Below a 1.5 kW laser welding head, one part holds the focusing lens, the protective-glass drawer and the nozzle in line. Datum: beam axis at the head plate's underside, z up, front −y. The plate has four M4 screws on a 37 mm square and 4 mm dowels at x ±19.5. The lens is 30 x 6, with a 26 x 2 O-ring above it. The drawer's tray, 31.6 x 9.8 mm, enters from the front at z −20 and reaches y 17; its face has two M3 screws at x ±20. A sliding seal, 22.6 across, rides 0.4 proud under it. The nozzle tube, M24 x 1.5, has its shoulder at z −72. Argon at 0.3 bar, M5 fitting, enters below the glass from behind. In front, wire-guide brackets need M4 threads at (x, z) = (2.6, −59.2), (13, −49.8), (−15.5, −63) and (−15.5, −47). Spatter and heat; 300 a year.

Lens seat, beam bore and nozzle thread share one axis, so I mill the block from 48 mm square bar in four set-ups, in 6061, which carries off heat. It is 72 mm tall, the distance from plate to nozzle.

The lens seat is 30.1 mm wide and 7.6 deep. The 6 mm lens leaves 1.6 for the 2 mm O-ring, a squeeze of one fifth. Under the seat the beam bore is opened to 24 mm as far as the drawer, and it is 17 below, so the 22.6 mm seal has a floor to slide on.

The drawer's slot is 32 x 10 mm and 41 deep, closed at the back. A 30° ramp at its mouth presses the seal up as it enters, and a chamfer at the beam bore keeps it from catching there.

The gas thread is at z −42, between the slot's floor and the nozzle's bore, so argon reaches only the room below the glass. Below it, M24 x 1.5 is cut 16 mm deep for the nozzle tube.

CAD program (CadQuery, mm):

```python
"""Lens block. x, y and the way up are the brief's, but z counts from the robot's tool flange: the head plate's underside is at z = -204."""

import math
import cadquery as cq

PITCH = {3: 0.5, 4: 0.7, 5: 0.8, 6: 1.0, 8: 1.25, 10: 1.5, 12: 1.75, 16: 2.0}
TAP_DRILL = {3: 2.5, 4: 3.3, 5: 4.2, 6: 5.0, 8: 6.8, 10: 8.5, 12: 10.2, 16: 14.0}
LEAD = 0.5  # chamfer of the beam bore at the slot's floor
PRESS = 0.03  # interference of the dowels, which are pressed into this block


def drill(d, depth, thread=0, tapped=0):
    """A blind hole with a drill point, down from the origin; its thread is cut at full diameter."""
    mouth = [(thread / 2, 0), (thread / 2, -tapped), (d / 2, -tapped)] if thread else [(d / 2, 0)]
    profile = [(0, 0), *mouth, (d / 2, -depth), (0, -depth - 0.3 * d)]
    return cq.Workplane("XZ").polyline(profile).close().revolve(360, (0, 0, 0), (0, 1, 0)).val()


def tapped(size, depth):
    return drill(TAP_DRILL[size], depth + 3 * PITCH[size], size, depth)


def holes(face, points, tool):
    """The same hole at each of these points of a face."""
    return face.pushPoints(points).eachpoint(lambda loc: tool.moved(loc), useLocalCoordinates=True)


HEAD_BOTTOM = -204
BLOCK_SCREWS = [(18.5, 18.5), (-18.5, 18.5), (-18.5, -18.5), (18.5, -18.5)]
BLOCK_DOWELS = [(-19.5, 0), (19.5, 0)]
LENS_D = 30
LENS_SEAT = 7.6
BLOCK_W, BLOCK_BOTTOM = 48, -276
BEAM_D = 17
DRAWER_Z, DRAWER_SLOT, DRAWER_DEPTH = -224, (32, 10), 41
SLOT_RAMP, SLOT_FLOOR_Z = (0.7, 1.2), DRAWER_Z - DRAWER_SLOT[1] / 2
DRAWER_SCREWS = [(-20, DRAWER_Z), (20, DRAWER_Z)]
GUIDE_AT = (58, -259)
GUIDE_SLOPE = 42
GUIDE_CLAMP_HOLES = [(-44, 34), (-30, 34)]
UNION_ARM_SCREWS = [(-15.5, -267), (-15.5, -251)]
GAS_INLET_Z = -246


def tilted(origin, slope, u, v):
    a = math.radians(slope)
    return (origin[0] + u * math.cos(a) - v * math.sin(a), origin[1] + u * math.sin(a) + v * math.cos(a))


half = BLOCK_W / 2
top = cq.Workplane("XY", origin=(0, 0, HEAD_BOTTOM))
bottom = cq.Workplane("YX", origin=(0, 0, BLOCK_BOTTOM))
front = cq.Workplane("XZ", origin=(0, -half, 0))

body = cq.Workplane("XY", origin=(0, 0, BLOCK_BOTTOM)).rect(BLOCK_W, BLOCK_W).extrude(HEAD_BOTTOM - BLOCK_BOTTOM)

# drawer slot, with a ramp round its mouth
DRAWER_POCKET = cq.Sketch().rect(*DRAWER_SLOT).vertices().fillet(4.4)
pocket = cq.Workplane("XZ", origin=(0, -half, DRAWER_Z)).placeSketch(DRAWER_POCKET).extrude(-DRAWER_DEPTH)
ramp = (
    cq.Workplane("XZ", origin=(0, -half + SLOT_RAMP[1], DRAWER_Z))
    .placeSketch(DRAWER_POCKET)
    .extrude(SLOT_RAMP[1], taper=-math.degrees(math.atan2(*SLOT_RAMP)))
)
body = body.cut(pocket).cut(ramp)

# lens seat and beam bore
lens_r, beam_r = (LENS_D + 0.1) / 2, BEAM_D / 2
bore = (
    cq.Workplane("XZ")
    .polyline([
        (0, HEAD_BOTTOM),
        (lens_r, HEAD_BOTTOM),
        (lens_r, HEAD_BOTTOM - LENS_SEAT),
        (12, HEAD_BOTTOM - LENS_SEAT),
        (12, SLOT_FLOOR_Z + 0.5),
        (beam_r + LEAD, SLOT_FLOOR_Z + 0.5),
        (beam_r + LEAD, SLOT_FLOOR_Z),
        (beam_r, SLOT_FLOOR_Z - LEAD),
        (beam_r, BLOCK_BOTTOM),
        (0, BLOCK_BOTTOM),
    ])
    .close()
    .revolve(360, (0, 0, 0), (0, 1, 0))
)
body = body.cut(bore)

# head screws and dowels, nozzle seat
body = body.cut(holes(top, BLOCK_SCREWS, tapped(4, 9)))
body = body.cut(holes(top, BLOCK_DOWELS, drill(4 - PRESS, 7)))
body = body.cut(holes(bottom, [(0, 0)], drill(22.5, 22, 24, 16)))

# front holes
body = body.cut(holes(front, DRAWER_SCREWS, tapped(3, 7)))
body = body.cut(holes(front, [tilted(GUIDE_AT, GUIDE_SLOPE, *p) for p in GUIDE_CLAMP_HOLES], tapped(4, 8)))
body = body.cut(holes(front, UNION_ARM_SCREWS, tapped(4, 9)))

# gas inlet, M5 through to the beam bore
body = body.cut(cq.Workplane("ZX", origin=(0, half, GAS_INLET_Z)).circle(5 / 2).extrude(-16))

result = body
```
